- Lid of a clip-in battery that also latches it into a decoy's belly, opened by cold fingers without tools.
- Datum: centre of the battery chamber's mouth, z outward.
- Case below: rim at z -1.5, 54.8 x 46.8 mm outside, wall 1.3 mm, to be closed for good.
- Cell holder: three 3.2 mm feet at (±19.5,16) and (0,-18.5), up to z -3.7 with thinner spigots above; they must be free to float. A foam pad under the lid pushes it off with 25 N.
- Panel: the chamber's mouth, which the lid sinks into, is 55.6 x 47.8 mm with corners of 4 mm radius; a slot 19 mm wide at each long side, 20 mm deep, outer edge at y ±29.5; the edge's underside is at z -4.4. Finger dishes, 3.2 mm deep, lie beyond it.
- In use it hangs lid down: 2.5 N of battery and 7 N from spring contacts pull on the latch.
- 20,000 a year; rain and sun.

Two latches and a lid in one moulding leave nothing to lose in the marsh. ASA resists sun, springs well enough and welds to a case of the same plastic.

The lid is 55 x 47 mm and 2 mm thick. A lip, 2.2 mm deep, centres it in the case, and three sockets leave 0.1 mm round the holder's feet so that they float.

At each long side a U-shaped spring, 1.6 mm thick and 17.5 mm wide, dips 18 mm into the slot. A short straight latch would be stiff; the folded one bends along both legs. Its barb stands out 1.1 mm and hooks 0.9 mm under the panel's edge. Each carries (2.5 + 7) / 2 = 4.8 N. I estimate about 5 N to release each, to be tested.

The outer legs rise 3.5 mm above the panel's face and end in 1 mm lips. Fingertips in the dishes squeeze them together and lift by the same lips.

The model, in CadQuery:

```python
"""Battery cover. A lid with a locating lip and a U-shaped spring clip at each side."""

import math
import cadquery as cq

DRAFT = 0.6
SHUT_OFF = 3.5  # the lean of an edge along which one half of a mould shuts on the other
LEAN, SHUT_LEAN = (math.tan(math.radians(angle)) for angle in (DRAFT, SHUT_OFF))
GLUE_PLAY = 0.1
PANEL_RIM = 4.4
COVER, COVER_TOP, COVER_T = (55, 47, 3.7), 0.5, 2
CASE, CASE_WALL = (54.8, 46.8, 3.6), 1.3
CLIP_WIDE = 17.5
CLIP_T = 1.6
CLIP_GAP = 2.5
CLIP_DEEP = 18
CLIP_BARB = 1.1
CLIP_TOP, CLIP_RAMP, CLIP_LIP = 3.5, 4, 1  # the fingers lift the pack by the lips of its tabs
HOLDER_FEET = [(-19.5, 16), (19.5, 16), (0, -18.5)]
FOOT_D = 3.2
COVER_BOSS, COVER_LIP, FOOT_SOCKET = 2.2, 1, 3.7
CASE_TOP = COVER_TOP - COVER_T


def clip_faces():
    """y of the clip's four faces at the top, from the case outward."""
    inner = COVER[1] / 2 + 0.1
    return inner, inner + CLIP_T, inner + CLIP_T + CLIP_GAP, inner + 2 * CLIP_T + CLIP_GAP


def clip_reach():
    """The width of the clips: it is greatest at the lid's underside, where the mould parts."""
    top, bottom = CLIP_TOP + 1, -CLIP_DEEP - 1
    half = CLIP_WIDE / 2
    half_top = half - (top - CASE_TOP) * LEAN
    half_bottom = half - (CASE_TOP - bottom) * SHUT_LEAN
    return (
        cq.Workplane("XZ")
        .polyline([(half_bottom, bottom), (half, CASE_TOP), (half_top, top),
                   (-half_top, top), (-half, CASE_TOP), (-half_bottom, bottom)])
        .close()
        .extrude(50, both=True)
    )


def rounded_plate(long, wide, r, height):
    """A plate with round corners, from the lid's underside up, or down if height is negative."""
    return (
        cq.Workplane("XY", origin=(0, 0, CASE_TOP))
        .rect(long, wide)
        .extrude(height)
        .edges("|Z")
        .fillet(r)
    )


a, b, c, d = clip_faces()
lean, bend, catch = CLIP_DEEP * LEAN, (d - a) / 2 - CLIP_DEEP, -PANEL_RIM
clips = (
    cq.Workplane("YZ")
    .polyline([(b + lean, bend), (b, COVER_TOP), (a - 1, COVER_TOP), (a - 1, CASE_TOP), (a, CASE_TOP), (a + lean, bend)])
    .threePointArc(((a + d) / 2, lean - CLIP_DEEP), (d - lean, bend))
    .polyline([(d - lean / 2, catch - CLIP_RAMP), (d + CLIP_BARB, catch - 0.5), (d + CLIP_BARB, catch - 0.2), (d, catch),
               (d - lean / 2, CLIP_TOP - 1.5 * CLIP_LIP), (d + CLIP_LIP, CLIP_TOP - CLIP_LIP), (d + CLIP_LIP - lean, CLIP_TOP),
               (c - lean / 3, CLIP_TOP), (c - 1.6 * lean, bend)], includeCurrent=True)
    .threePointArc(((a + d) / 2, lean + CLIP_T - CLIP_DEEP), (b + lean, bend))
    .close()
    .extrude(CLIP_WIDE, both=True)
    .intersect(clip_reach())
    .mirror("XZ", union=True)
)

long, wide, r = CASE
outer, inner = (
    rounded_plate(long - 2 * inset, wide - 2 * inset, r - inset, -COVER_BOSS)
    for inset in (CASE_WALL + 0.1, CASE_WALL + 0.1 + COVER_LIP)
)
cover = rounded_plate(*COVER, COVER_T).union(clips).union(outer.cut(inner))

r, draft = FOOT_D / 2 + GLUE_PLAY, FOOT_SOCKET * LEAN
for x, y in HOLDER_FEET:  # the upper holder's feet float in these
    foot = cq.Vector(x, y, CASE_TOP - FOOT_SOCKET)
    boss = cq.Solid.makeCone(r + COVER_LIP, r + COVER_LIP + draft, FOOT_SOCKET, foot)
    socket = cq.Solid.makeCone(r + draft, r, FOOT_SOCKET, foot)
    cover = cover.union(cq.Workplane(obj=boss)).cut(cq.Workplane(obj=socket))

result = cover
```
